The press of a bench heat sealer for microplates needs a floor to push against. Datum: press axis, x across, y rearward, z=0 at the top face.

- Side plates stand 148 mm apart, with 4.5 mm holes at y=0 and ±49, z=-5.
- Two beams, 12 x 100 mm, lie on top at x=±38, held from below by M4 screws at y=±25. Together they bring 320 N, or 1,000 N if a sensor fails and the press stalls.
- A NEMA 17 motor hangs below at (0, -28): pilot 22 x 2 mm, M3 holes 31 mm apart. A 22 x 7 mm shaft seal sits above it.
- Slot sensors at (±60, -28), M3 holes 19 mm apart in x.
- M5 stop posts at (-60, -15) and (60, -41).
- A drip pan hangs at y=55 on M3 screws, x=±30, z=-5.

Spills and 70 % ethanol reach the top. 1,000 a year.

Everything on this floor is placed from the press axis, so one flat slab, 148 x 110 x 10 mm, takes all of it. It is milled from 6061-T6 plate, which needs no die at 1,000 a year, and black anodised because spills and ethanol reach it.

The 10 mm thickness comes from the motor's bore. The 2 mm pilot enters from below and the 7 mm seal from above, with 1 mm left between them. It also leaves 3 mm of metal above and below the M4 threads in the end faces.

In a stall each beam brings 500 N, 36 mm from its side plate. That bends the slab with 18,000 N mm. Through the 22 mm bore 88 x 10 mm remains, so the stress is 18,000 / 1,467 = 12 MPa.

Motor and beam screws pass through clear holes. Sensors and stop posts screw into threads in the slab, and the pan into the rear edge.

The model, in CadQuery:

```python
"""Deck, from the press axis; here z=0 is the underside, and the top face is at z=10."""

import cadquery as cq


def grid(xs, ys):
    return [(x, y) for x in xs for y in ys]


def four(x, y, about=(0, 0)):
    return grid((about[0] - x, about[0] + x), (about[1] - y, about[1] + y))


def pair(x, about=(0, 0)):
    return [(about[0] - x, about[1]), (about[0] + x, about[1])]


RAIL_X = 66.5
BLOCK_H = 10
BLOCK_SEAT = 2.5
PINS = four(38, 42)
DRIVE_Y = -28
VANE_L = 16
VANE_X = 60
FRAME_X = RAIL_X + BLOCK_H - BLOCK_SEAT
SLAB_T = 10
DECK_L = 110
DECK_BOLTS = (-49, 0, 49)
BEAM_SCREWS = four(PINS[-1][0], 25)
BOLT_HEAD = 10
END_TAP = 9
SHIELD_SCREWS = pair(30)
MOTOR_PITCH = 31
MOTOR_PILOT = 22
SENSOR_PITCH = 19
DRAWER_SENSORS = pair(VANE_X, (0, DRIVE_Y))
STOPS = [(s * VANE_X, DRIVE_Y - s * (VANE_L + BOLT_HEAD) / 2) for s in (-1, 1)]
PITCH, CLEAR = {3: 0.5, 4: 0.7}, {3: 3.4, 4: 4.5}


def tap(body, d, face, depth, at):
    """Blind threads from a side face, at mid-thickness, drilled three pitches deeper."""
    return (
        body.faces(face)
        .workplane(origin=(0, 0, SLAB_T / 2))
        .pushPoints(at)
        .hole(d, depth)
        .pushPoints(at)
        .hole(d - PITCH[d], depth + 3 * PITCH[d])
    )


def tap_ends(body, ys):
    """M4 threads in both faces that meet the side plates."""
    for face in ("<X", ">X"):
        body = tap(body, 4, face, END_TAP, grid(ys, [0]))
    return body


def motor_holes(at):
    return four(MOTOR_PITCH / 2, MOTOR_PITCH / 2, at)


def sensor_holes(*sensors):
    return [hole for at in sensors for hole in pair(SENSOR_PITCH / 2, at)]


deck = (
    cq.Workplane("XY")
    .box(2 * FRAME_X, DECK_L, SLAB_T, centered=(True, True, False))
    .edges("|Z")
    .fillet(2)
    .faces(">Z")
    .workplane(origin=(0, 0, SLAB_T))
    .pushPoints([(0, DRIVE_Y)])
    .hole(MOTOR_PILOT)
    .pushPoints(motor_holes((0, DRIVE_Y)))
    .hole(CLEAR[3])
    .pushPoints(BEAM_SCREWS)
    .hole(CLEAR[4])
    .pushPoints(sensor_holes(*DRAWER_SENSORS))
    .hole(3)
    .pushPoints(STOPS)
    .hole(5)
)
deck = tap(deck, 3, ">Y", END_TAP, SHIELD_SCREWS)
deck = tap_ends(deck, DECK_BOLTS)

result = deck
```
